A motor hub has to turn an oval cam that floats off its axis by up to 0.2 mm in any direction. This part passes the torque between them and lets the cam slide. Call the hub's flange face zero, with the cam beyond it.

The flange, 48 mm across, has two notches 6 mm wide and 5 mm deep, opposite each other on the X axis, open at the rim and reaching in to 15 mm radius. The cam's face lies at 3 mm, with up to 0.1 mm more of end float. Across it, on Y, runs a slot 6 mm wide and 2.5 mm deep. A shoulder of the hub, 29.6 mm across, passes through the middle.

Both neighbours are steel. Torque is 3.4 N m, either way, at 3,000 rpm in grease. Play at the cam should stay under 15 arc minutes. 400 are needed each year.

Each side must slide in one direction and drive in the other, so the part is a ring with two dogs on each face, the pairs set at right angles. Phosphor bronze slides on the steel flanks without seizing. The ring is turned and parted off, then each face is milled down beside its dogs.

The body is 3 mm thick and fills the gap. It is 48 mm across, like the flange. The 37 mm bore leaves 3.7 mm round the hub's shoulder, far more than the float.

The dogs are 5.97 mm wide. With 0.03 mm of play in each pair, the cam can turn by about 0.06 / 24 rad, or 9 arc minutes. They are 2.2 mm high, so they never touch the slot's floor.

At 21 mm radius each dog pushes with about 80 N. Over 5.5 by 1.9 mm of flank that is 8 MPa, low for greased bronze. Small chamfers on the dogs' edges help them enter.

CAD program (CadQuery, mm):

```python
"""Oldham ring."""

import cadquery as cq

MOUTH = 0.3  # chamfer along the dogs' edges
OLDHAM_D, OLDHAM_BORE, OLDHAM_T = 48, 37, 3
SLOT_W = 6
DOG_W, DOG_H = SLOT_W - 0.03, 2.2
UP = (True, True, False)

tube = (
    cq.Workplane("XY", origin=(0, 0, -DOG_H))
    .circle(OLDHAM_D / 2)
    .circle(OLDHAM_BORE / 2)
    .extrude(OLDHAM_T + 2 * DOG_H)
)
lower_dogs = cq.Workplane("XY", origin=(0, 0, -DOG_H)).box(
    2 * OLDHAM_D, DOG_W, DOG_H, centered=UP
)
upper_dogs = cq.Workplane("XY", origin=(0, 0, OLDHAM_T)).box(
    DOG_W, 2 * OLDHAM_D, DOG_H, centered=UP
)

ring = (
    cq.Workplane("XY")
    .box(2 * OLDHAM_D, 2 * OLDHAM_D, OLDHAM_T, centered=UP)
    .union(lower_dogs)
    .union(upper_dogs)
    .intersect(tube)
    .faces("<Z or >Z")
    .edges("%LINE")
    .chamfer(MOUTH)
)

result = ring
```
